- Sits between the rotor hub of a dry vacuum pump and its two nuts. It clamps the hub down and keeps it centred on the shaft at 18,000 rpm.
- Datum: the hub's top face, z = 0, up positive.
- Hub, aluminium: spigot Ø38.015 from z = -4 to 0. An O-ring gland of Ø26.7 round the shaft is open at the top and needs a roof.
- Shaft, alloy steel: ground seat Ø22.015 up to z = 4, then a neck, then thread M16 × 1.5 from z = 7 to 26.9.
- Nuts: two, each 8 mm high and 24 mm across flats.
- Gas lifts the hub against this part with up to 1,300 N.
- Surroundings: vacuum with some water vapour; the rotor warms from 20 to 120 °C.
- 500 a year.

The hub can't be trusted to stay centred by its own bore. Over 100 K, aluminium outgrows the steel shaft by 22 × 100 × 10×10⁻⁶ = 0.022 mm, more than a 0.015 mm fit.

So I hold the hub from outside. A Ø38 skirt, 3.5 mm deep, grips the spigot 0.015 mm tight, and heat and speed tighten it further. A Ø22 bore, 4.5 mm deep, seats on the shaft with the same fit. Both are turned in one chucking, so that they share an axis.

The skirt ends 0.5 mm short of the hub's shoulder, and the bore's floor stays 0.5 mm above the shaft's seat. The nuts therefore press the washer down only on the hub's top face, where it also roofs the O-ring gland.

At 8 mm above the hub, the nut starts on full thread. The gas load shears the 3.5 mm web by at most 1,300 / (π × 22 × 3.5) = 5.4 MPa, before nut preload.

Stainless 420 resists the vapour and expands slightly less than the shaft, so warming alone doesn't loosen its seat.

The part in OpenSCAD (millimetres):

```openscad
// Rotor washer. It sits on the shaft's ground seat, and its skirt on the hub's spigot: speed and heat tighten that fit.

$fn = 96;

HUB_BORE = 22;
HUB_SPIGOT = [38, 4];  // the hub swells more than the shaft, so the steel rotor washer centres it from outside
ROTOR_WASHER_D = 46;
ROTOR_WASHER_T = 8;
ROTOR_WASHER_SEAT = 4.5;
ROTOR_THREAD = [16, 1.5];

eye = (ROTOR_THREAD[0] + 0.25) / 2;
seat = HUB_BORE / 2;
skirt = HUB_SPIGOT[0] / 2;
r = ROTOR_WASHER_D / 2;
under = 0.5 - HUB_SPIGOT[1];

rotate_extrude()
    polygon([
        [eye, ROTOR_WASHER_SEAT],
        [seat, ROTOR_WASHER_SEAT],
        [seat, 0],
        [skirt, 0],
        [skirt, under],
        [r, under],
        [r, ROTOR_WASHER_T],
        [eye, ROTOR_WASHER_T]
    ]);
```
